Each of the two foam flaps on a small aircraft needs a lever by which a rod can turn it, so 6,000 a year.

All sizes are from the flap's hinge line, in its upper skin. The rod's connector swivels on a pin 2.5 mm in diameter and 2.2 mm long between its shoulder and its nut. The pin's axis is parallel to the hinge, 21.5 mm above it and 0.6 mm behind. The rod passes 3.1 mm to the side of the lever's middle plane.

The flap has a slot right through it, 2.1 mm wide, from 10 to 16 mm behind the hinge, where the foam is 4.6 to 4 mm thick. Behind the slot the top is free to 27 mm.

The flap turns 43° up and down, and the rod stays nearly level. A jammed flap puts up to 13 N in the rod and 0.2 N m about the hinge; flight needs only 0.04 N m. It works outdoors, in dry weather.

The foam is the weak partner, so the lever has to spread its load. I mould it in nylon, PA6, which is tough and lets the pin swivel without grease.

The blade is 2 mm thick, leaving the 2.2 mm pin 0.2 mm of end play. The eye has a 2.7 mm hole and 1.65 mm of nylon round it. The blade leans forward from its foot to bring the eye over the hinge.

The foot measures 16 x 14 x 1.2 mm and is glued on top. A tang fills the slot to the flap's underside and keeps the lever square. The foam has it worst with the flap fully down, when the rod passes 16 mm above the hinge but 27 mm above the foot's middle. Flight then puts 40 / 16 = 2.5 N in the rod and 2.5 x 27 = 68 N mm on the foot. If the foot alone took the moment, that would load the foam by 6 x 68 / (16 x 14²) = 0.13 MPa. A jam, with 13 x 27 = 350 N mm, would give 0.67 MPa, which is likely to crush it; the tang's help there is to be tested.

The mould parts on the blade's middle plane.

CAD program (build123d, mm):

```python
"""Horn. In the elevon's frame: a tang through the foam, a foot glued on top, and a blade with its eye over the hinge."""

import math
from build123d import *

def tan(degrees):
    return math.tan(math.radians(degrees))


LOW = (Align.CENTER, Align.CENTER, Align.MIN)
SIDES = (1, -1)  # left, right
KINK_X = 137
TIP_X = 474
TIP_TE = 352
TE_SWEEP = 5
DIHEDRAL = 0.7
CHORD_Z = 21  # the chord plane on the centreline
TE_TOP, TE_BOTTOM = 2, 1
LAND_SLOPE = 0.06
REFLEX = 5  # the section turns up at the hinge line; this runs out toward root and tip
FLAT_SLOPE = 0.033
ELEVON_CHORD = 27
HORN_X, HORN_R, HORN_T, HORN_EYE = 220, 21.5, 2, 3
TANG, HORN_FOOT = (10, 16), (16, 10, 24, 1.2)  # behind the hinge: from, to; foot: width, from, to, thickness
HORN_HOLE = 2.7


def trailing(x):
    return TIP_TE - (TIP_X - x) * tan(TE_SWEEP)


def chord_z(x):
    return CHORD_Z + x * tan(DIHEDRAL)


def land(x, y):
    return Vector(x, y, chord_z(x) + TE_TOP + LAND_SLOPE * (trailing(x) - y))


def hinge(x):
    return land(x, trailing(x) - ELEVON_CHORD)


def handed(side, v):
    return Vector(side * v.X, v.Y, v.Z)


def frame(side, origin, along, up):
    """A place on the left wing, or its image on the right; x points to the left in both."""
    along = along.normalized()
    return Plane(handed(side, origin), handed(side, along) * side, handed(side, up - along * up.dot(along))).location


HINGE_LINE = hinge(TIP_X) - hinge(KINK_X)
LAND_NORMAL = HINGE_LINE.cross(land(0, 1) - land(0, 0))
UP = Vector(0, 0, 1)
LINK = {s: frame(s, hinge(HORN_X), HINGE_LINE, UP) for s in SIDES}  # servo arm, rod and horn move in its y-z plane
ON_LAND = {s: frame(s, hinge(HORN_X), HINGE_LINE, LAND_NORMAL) for s in SIDES}
ELEVON = {s: ON_LAND[s] * Rot(REFLEX, 0, 0) for s in SIDES}


def elevon_depth(y):
    """The elevon's thickness at y behind the hinge."""
    return TE_TOP + TE_BOTTOM + (ELEVON_CHORD - y) * (LAND_SLOPE + FLAT_SLOPE)


HORN_EYE_AT = tuple((ELEVON[1].inverse() * LINK[1] * Pos(0, 0, HORN_R)).position)[1:]

width, front, back, thick = HORN_FOOT
with BuildPart() as horn:
    with BuildSketch(Plane.YZ):
        with Locations(HORN_EYE_AT):
            Circle(HORN_EYE)
        y, z = HORN_EYE_AT
        Polygon((front, 0), (back, 0), (back, thick), (y + HORN_EYE * 0.55, z + HORN_EYE * 0.8), (y - HORN_EYE * 0.8, z - HORN_EYE * 0.5), (front, thick), align=None)
        Polygon((TANG[0], thick), (TANG[0], -elevon_depth(TANG[0])), (TANG[1], -elevon_depth(TANG[1])), (TANG[1], thick), align=None)
        with Locations(HORN_EYE_AT):
            Circle(HORN_HOLE / 2, mode=Mode.SUBTRACT)
    extrude(amount=HORN_T / 2, both=True)
    with Locations((0, (front + back) / 2, 0)):
        Box(width, back - front, thick, align=LOW)

result = horn.part
```
